This is the outer shell between a robot's tool face and a small gripper head. Take the tool face as z = 0, with z toward the head.

At the robot end it fits over an adapter 63.95 mm across and 9 mm thick. The adapter has M3 threads in its rim at 22.5°, 112.5°, 202.5° and 292.5°, z = 3.5, and a 3 mm pin standing 1.2 mm out at 0°, same level. The robot's own 63 mm register continues down to a shoulder at z = −6.2.

At the far end the head is 37 mm across. Its 33.5 mm bore slips over this part from z = 114.5 to 116, and four M2 screws at radius 14.2 mm, at 0°, 90°, 180° and 270°, hold it. A 22 mm motor hangs back from z = 116 to 62. A plug and its looped lead fill the space behind the motor.

Assume 30 N sideways, 158 mm from the tool face. It is wiped daily around food. 300 a year.

Everything here is round, so I turn it from 6061 bar and paint it. It narrows from 71 mm at the robot to 37 mm at the head in smooth curves that wipe clean.

The load hardly matters. At z = 76 the 30 N gives 30 × 82 = 2.5 N·m, under 1 MPa in a wall of about 2.4 mm. I hollow it to follow the outside, which saves weight at the end of the arm and leaves room for the looped lead.

The 64 mm bore slips over the adapter until a ledge stops at z = 9. The skirt runs on to z = −5.7, so it covers the joint and stays 0.5 mm off the robot's shoulder. Four countersunk M3 holes hold it. A 3.06 mm keyway for the pin lets it go on one way only, and ends inside the wall so that the outside stays closed.

At the nose the bore closes to 23 mm round the motor, which leaves metal for the four M2 threads.

The part in OpenSCAD (millimetres):

```openscad
// Gripper body.

$fn = 96;
TURN_FN = 192;  // facets of the large round faces
ARC_STEPS = 16;
eps = 0.01;

PIN_D = 3;
SINK = 0.25;  // of a countersunk head below a round face
ISO_H = 6.2;
ADAPTER_D = 64;
ADAPTER_T = 9;
ADAPTER_HOLES = [22.5, 112.5, 202.5, 292.5];
ADAPTER_HOLE_Z = 3.5;
KEY_OUT = 1.2;  // of the pin that clocks the gripper on its adapter
BODY_D = 71;
BODY_L = 116;
NOSE_D = 37;
MOTOR_D = 22;
HEAD_RIM = 1.5;
HEAD_PILOT = 33.5;
HEAD_SCREW_R = 14.2;
CLEAR = 3.4;  // hole for an M3 screw

// Points of the arc from a to b, without a; clockwise if the radius is positive.
function arc(a, b, radius) =
    let (
        chord = b - a,
        h = norm(chord) / 2,
        n = [-chord.y, chord.x] / norm(chord),
        c = (a + b) / 2 - sign(radius) * sqrt(radius * radius - h * h) * n,
        v = a - c,
        sweep = -2 * asin(h / radius)
    )
    [for (k = [1 : ARC_STEPS])
        let (t = sweep * k / ARC_STEPS)
        c + [v.x * cos(t) - v.y * sin(t), v.x * sin(t) + v.y * cos(t)]];

function path(side) = [
    for (i = [0 : len(side) - 1])
        let (b = [side[i][0], side[i][1]])
        each (len(side[i]) > 2
            ? arc([side[i - 1][0], side[i - 1][1]], b, side[i][2])
            : [b])
];

function reversed(list) = [for (i = [len(list) - 1 : -1 : 0]) list[i]];

// A round piece from its half section. Both lists run upward in (r, z); a third number is the radius of an arc to that point, clockwise if positive.
module turned(outer, inner) {
    rotate_extrude($fn = TURN_FN)
        polygon(concat(path(outer), reversed(path(inner))));
}

// Mouth of the countersink for an ISO 10642 head.
function sink_r(screw) = 1.12 * screw + SINK;

KEYWAY_W = PIN_D + 0.06;

module countersink(screw, depth) {
    r = CLEAR / 2;
    top = sink_r(screw);
    rotate_extrude()
        polygon([[0, -depth], [r, -depth], [r, r - top], [top + 0.5, 0.5], [0, 0.5]]);
}

KEYWAY_R = ADAPTER_D / 2 + KEY_OUT - 0.4;  // centre of its round floor
KEYWAY_TOP = ADAPTER_HOLE_Z + 2;  // its end

module gripper_body_blank() {
    r = BODY_D / 2;
    seat = ADAPTER_D / 2;
    pilot = HEAD_PILOT / 2 - 0.025;
    bore = MOTOR_D / 2 + 0.5;
    low = 0.5 - ISO_H;
    turned(
        outer = [
            [r, low],
            [r, 7.5],
            [r - 1.6, 12.5, -9],
            [26.5, 31, 50],
            [NOSE_D / 2, BODY_L - HEAD_RIM, 900],
            [pilot, BODY_L - HEAD_RIM],
            [pilot, BODY_L - 0.4],
            [pilot - 0.4, BODY_L]
        ],
        inner = [
            [seat + 0.5, low],
            [seat, low + 0.5],
            [seat, ADAPTER_T],
            [seat - 1.5, ADAPTER_T],
            [23.8, 29],
            [18.8, 76],
            [17, 100],
            [bore, 106],
            [bore, BODY_L - 0.5],
            [bore + 0.5, BODY_L]
        ]
    );
}

difference() {
    gripper_body_blank();

    for (a = ADAPTER_HOLES)
        rotate([0, 0, a])
            translate([BODY_D / 2, 0, ADAPTER_HOLE_Z])
                rotate([0, 90, 0])
                    countersink(3, 4);

    for (a = [0 : 90 : 270])
        rotate([0, 0, a])
            translate([HEAD_SCREW_R, 0, BODY_L - 7.5])
                cylinder(r = 1, h = 7.5 + eps);

    // keyway
    hull()
        for (x = [KEYWAY_R - 2, KEYWAY_R])
            translate([x, 0, -ISO_H])
                cylinder(d = KEYWAY_W, h = KEYWAY_TOP + ISO_H);
}
```
